Last pass of a drag pump. A rotor sleeve, 44 mm inside, turns round this fixed part at 90,000 rpm, clockwise from above, and should drag gas up between the two. The gas then falls down the middle, past a motor, to the exhaust.

Zero is the floor of the body, at the bottom of a 78 mm bore. The motor is 32 mm across and stands up to 11. Four exhaust ducts of 6 mm open in the floor at X ±20.5, Y ±3.7, and must not be choked. Gas leaves by the pair at +X only, as the other pair's port is plugged. The sleeve ends at 5 and the rotor's underside is at 38.5. The next stator stands on this part at height 2, with a bore of 47.6 mm, and clamps it down. Gas arrives under the sleeve's end and leaves at up to 18 mbar. We build 4,000 a year.

The gas path decides this one: up the outside, over the top, down the bore and into the ducts.

The outside is 43.5 mm across, 0.25 mm from the sleeve, which speed only moves away. It carries 18 left-handed grooves, 2.5 mm high and 1.2 deep on a 60 mm lead, so a clockwise rotor drives gas up. A relief at the foot lets gas into them. The top ends 1 mm below the rotor.

The 38 mm bore leaves 3 mm round the motor and a 1.55 mm wall behind the grooves. On its own it would cover most of each duct, which reaches from radius 17.8 to 23.8 mm. A 1.5 mm chamfer under the flange opens them out to 20.5. That still covers nearly 60% of each, and leaves a slanting way in of some 8 mm², or 17 for the pair in use. A backing pump of 1 l/s draws gas through that at 60 m/s, a sixth of the speed of sound, so it does not choke.

The flange is 2 mm thick and 77.94 mm across, so the body's bore centres it. 6061-T6 turns cleanly. The grooves are milled, with a 2 mm cutter on a 3 mm shank that clears the flange: at 60 mm a turn, a chasing tool has no room to stop in the relief.

The model, in build123d:

```python
"""Centre drag stator. Z counts from the top face of the body, 41 mm above the floor of its bore."""

from build123d import *

EDGE = 0.3
STACK_D = 78
PLAY = 0.06
BELL_Z = -2.5
DRAG_LEAD, DRAG_STARTS, DRAG_W, DRAG_DEEP = 60, 18, 2.5, 1.2
INNER_SLEEVE_ID = 44
DRAG_Z = -37
DRAG_FLANGE = 2
DRAG_RELIEF = 3
CENTRE_BORE = 38
CENTRE_MOUTH = 1.5
CENTRE_LAND = INNER_SLEEVE_ID / 2 - 0.25
UP = (Align.CENTER, Align.CENTER, Align.MIN)
CUT = Mode.SUBTRACT


def turned(*profiles):
    """A solid of revolution about Z through (radius, z) points."""
    with BuildPart() as p:
        with BuildSketch(Plane.XZ):
            Polygon(*[q for profile in profiles for q in profile], align=None)
        revolve(axis=Axis.Z)
    return p.part.solid()


STACK_R = (STACK_D - PLAY) / 2
DRAG_PITCH = DRAG_LEAD / DRAG_STARTS
CENTRE_TOP = BELL_Z - 1
CENTRE_Z = DRAG_Z - DRAG_FLANGE
GROOVE_Z = DRAG_Z + EDGE - 2 * DRAG_PITCH


def drag_groove(r0, r1, lefthand):
    """A square helical groove, which starts below the stators."""
    with BuildPart() as p:
        with BuildLine():
            Helix(DRAG_LEAD, -GROOVE_Z, r0, (0, 0, GROOVE_Z), lefthand=lefthand)
        with BuildSketch(Plane.XZ):
            with Locations((r0, GROOVE_Z)):
                Rectangle(r1 - r0, DRAG_W, align=Align.MIN)
        sweep(is_frenet=True)
    return p.part


RELIEF_DEEP = DRAG_DEEP + 0.1


def drag_core(bore, land, top, z):
    """A stator inside a sleeve, with its flange under z. Its grooves are left-handed: the gas comes up."""
    relief, root, end = z + DRAG_RELIEF, land - RELIEF_DEEP, z - DRAG_FLANGE
    with BuildPart() as p:
        add(turned([(bore, top), (land, top), (land, relief), (bore, relief)]))
        with Locations((0, 0, z - DRAG_Z)):
            with PolarLocations(0, DRAG_STARTS):
                add(drag_groove(land - DRAG_DEEP, land + 0.5, True), mode=CUT)
        add(turned([(bore, relief), (root, relief), (root, z), (STACK_R, z), (STACK_R, end + 0.5), (STACK_R - 0.5, end), (bore, end)]))
    return p.part


with BuildPart() as p:
    add(drag_core(CENTRE_BORE / 2, CENTRE_LAND, CENTRE_TOP, CENTRE_Z))
    with Locations((0, 0, CENTRE_Z - DRAG_FLANGE)):
        Cone(CENTRE_BORE / 2 + CENTRE_MOUTH, CENTRE_BORE / 2, CENTRE_MOUTH, align=UP, mode=CUT)

result = p.part
```
